A drummer wants the top tube of a stand back at the same height and facing the same way every night. This part stays fixed on that tube, 19.05 mm across and chromed, and lands on the clamp collar below. The collar's top is 35.5 mm across. At its back is a notch 8 mm wide and 4.5 mm deep, open from a radius of 12.8 mm outwards; a plastic bushing fills the space inside that radius.

The part is set with a drum key, using a standard M6 x 20 key screw with a 10 mm head. Slackened, it must slide freely along the tube. It should take up little height, since it shortens the tube's travel. The yearly need is 20,000.

It has to grip anywhere on a plain tube, so I use a slit ring that the key screw draws shut. The bore is 19.3 mm, which slides freely; closing it takes about 0.8 mm of the 2 mm slit.

Two ears carry the screw, 21 mm from the tube's axis. One has a clearance hole and the other is tapped M6. Together they are 20 mm wide, the screw's own length, so its end barely sticks out.

A tongue at the back reaches 4 mm below the ring into the collar's notch. It starts at a radius of 12.8 mm, clear of the bushing, and its draft leaves a little side play for easy entry. The ring lands before the tongue touches bottom, so the ring sets the height.

It is a zinc die casting, 12 mm high and 34 mm across. Pockets cored from below leave walls of about 2.2 mm and make the ring easier to close. Bore and screw holes are machined, then it is chromed.

CAD program (FreeCAD, mm):

```python
"""Upper lock."""

from math import radians, tan

import FreeCAD as App
import Part
from FreeCAD import Vector

DRAFT, CORE_DRAFT, SEAT_DRAFT = 1.5, 2.5, 1.3
UPPER_D = 19.05
HEIGHT, LOCK_D = 52, 34
SEAT_Z = 25
BUSH_WALL = 2.7
LOCK_H, LOCK_SLIT, LOCK_NEAR, LOCK_FAR, LOCK_SCREW_OUT = 12, 2, 9.5, 10.5, 4
LOCK_PLAY = 0.25  # slides on the largest plated tube; the key screw closes it
TONGUE_W, TONGUE_H = 8, 4  # at the back, where the lock keys into its collar
M6 = 6
M6_CLEAR = 6.6

O = Vector(0, 0, 0)
Y = Vector(0, 1, 0)
Z = Vector(0, 0, 1)


def slope(angle):
    return tan(radians(angle))


def seat_r(z):
    """Radius of the bushing's seat."""
    return UPPER_D / 2 + BUSH_WALL + (z - SEAT_Z) * slope(SEAT_DRAFT)


def polygon(points):
    """A flat face with the given corners."""
    return Part.Face(Part.makePolygon(points + points[:1]))


def drafted_bar(y0, y1, h, draft):
    """A bar from the axis out along -x, y0 to y1 wide at z = 0, drafted up and down to z = +-h."""
    t = h * slope(draft)
    outline = [(y0, 0), (y0 + t, -h), (y1 - t, -h), (y1, 0), (y1 - t, h), (y0 + t, h)]
    return polygon([Vector(0, y, z) for y, z in outline]).extrude(Vector(-LOCK_D, 0, 0))


def pocket(start, arc, width=2.8):
    """An arc-shaped pocket, cored from below."""
    mid_r, w = (r + UPPER_D / 2) / 2, width / 2
    bottom, h = -LOCK_H / 2, LOCK_H - 3
    top, top_w = bottom + h, w - h * slope(CORE_DRAFT)

    section = polygon([
        Vector(mid_r - w, 0, bottom),
        Vector(mid_r - top_w, 0, top),
        Vector(mid_r + top_w, 0, top),
        Vector(mid_r + w, 0, bottom),
    ])
    channel = section.revolve(O, Z, arc)

    # half a cone rounds off each end
    end = Part.makeCone(w, top_w, h, Vector(mid_r, 0, bottom), Z, 180)
    ends = [end.rotated(Vector(mid_r, 0, 0), Z, 180), end.rotated(O, Z, arc)]

    core = channel.multiFuse(ends).removeSplitter()
    rim = [e for e in core.Edges if abs(e.CenterOfMass.z - top) < 1e-5]
    return core.makeFillet(0.5, rim).rotated(O, Z, start)


r = LOCK_D / 2
screw_x = -r - LOCK_SCREW_OUT

# the ears, rounded about the key screw
ear_r = (LOCK_H - 0.4) / 2
corners = [Vector(x, -r, z) for x, z in ((screw_x, ear_r), (screw_x, -ear_r), (r, -ear_r), (r, ear_r))]
outline = Part.Wire([
    Part.Arc(corners[0], Vector(screw_x - ear_r, -r, 0), corners[1]).toShape(),
    Part.LineSegment(corners[1], corners[2]).toShape(),
    Part.LineSegment(corners[2], corners[3]).toShape(),
    Part.LineSegment(corners[3], corners[0]).toShape(),
])
ears = drafted_bar(-LOCK_NEAR, LOCK_FAR, LOCK_H / 2, DRAFT).common(
    Part.Face(outline).extrude(Vector(0, LOCK_D, 0))
)

edge = r - LOCK_H / 2 * slope(DRAFT)
ring = Part.makeCone(edge, r, LOCK_H / 2, Vector(0, 0, -LOCK_H / 2)).fuse(
    Part.makeCone(r, edge, LOCK_H / 2)
)
rims = [e for e in ring.Edges if abs(abs(e.CenterOfMass.z) - LOCK_H / 2) < 1e-5]
ring = ring.makeFillet(1.2, rims)
slit = drafted_bar(-LOCK_SLIT / 2, LOCK_SLIT / 2, LOCK_H, -CORE_DRAFT)

# the tongue
pad = seat_r(HEIGHT)  # the seat's radius at the collar's top, HEIGHT above the collar's lower end
tongue_t = r - pad - 0.6
tongue_h = LOCK_H / 2 + TONGUE_H
t = tongue_h * slope(DRAFT)
x, y = TONGUE_W / 2, tongue_t / 2
corner_x, corner_y = x - 0.6, y - 0.6  # axes of the rounded corners
tongue = polygon([
    Vector(-x, -corner_y, 0),
    Vector(x, -corner_y, 0),
    Vector(x - t, -corner_y, -tongue_h),
    Vector(-x + t, -corner_y, -tongue_h),
]).extrude(Vector(0, 2 * corner_y, 0))
parts = [
    polygon([
        Vector(-corner_x, -y, 0),
        Vector(-corner_x, y, 0),
        Vector(-corner_x, y - t, -tongue_h),
        Vector(-corner_x, -y + t, -tongue_h),
    ]).extrude(Vector(2 * corner_x, 0, 0))
]
for sx, sy, angle in ((1, 1, 0), (-1, 1, 90), (-1, -1, 180), (1, -1, 270)):
    base = Vector(sx * corner_x, sy * corner_y, -tongue_h)
    parts.append(Part.makeCone(0.6 - t, 0.6, tongue_h, base, Z, 90).rotated(base, Z, angle))
tongue = tongue.multiFuse(parts).removeSplitter()
tongue.translate(Vector(0, pad + tongue_t / 2, 0))

lock = ring.fuse(ears).cut(slit).fuse(tongue).removeSplitter()
for start, arc in ((-158, 218), (120, 38)):
    lock = lock.cut(pocket(start, arc))

# the bore, and the key screw's thread in the far ear and clearance in the near one
bore = Part.makeCylinder((UPPER_D + LOCK_PLAY) / 2, 2 * LOCK_H, Vector(0, 0, -LOCK_H))
thread = Part.makeCylinder(M6 / 2, r, Vector(screw_x, 0, 0), Y)
clearance = Part.makeCylinder(M6_CLEAR / 2, r, Vector(screw_x, 0, 0), -Y)

result = lock.cut(bore).cut(thread).cut(clearance).removeSplitter()
Part.show(result)
```
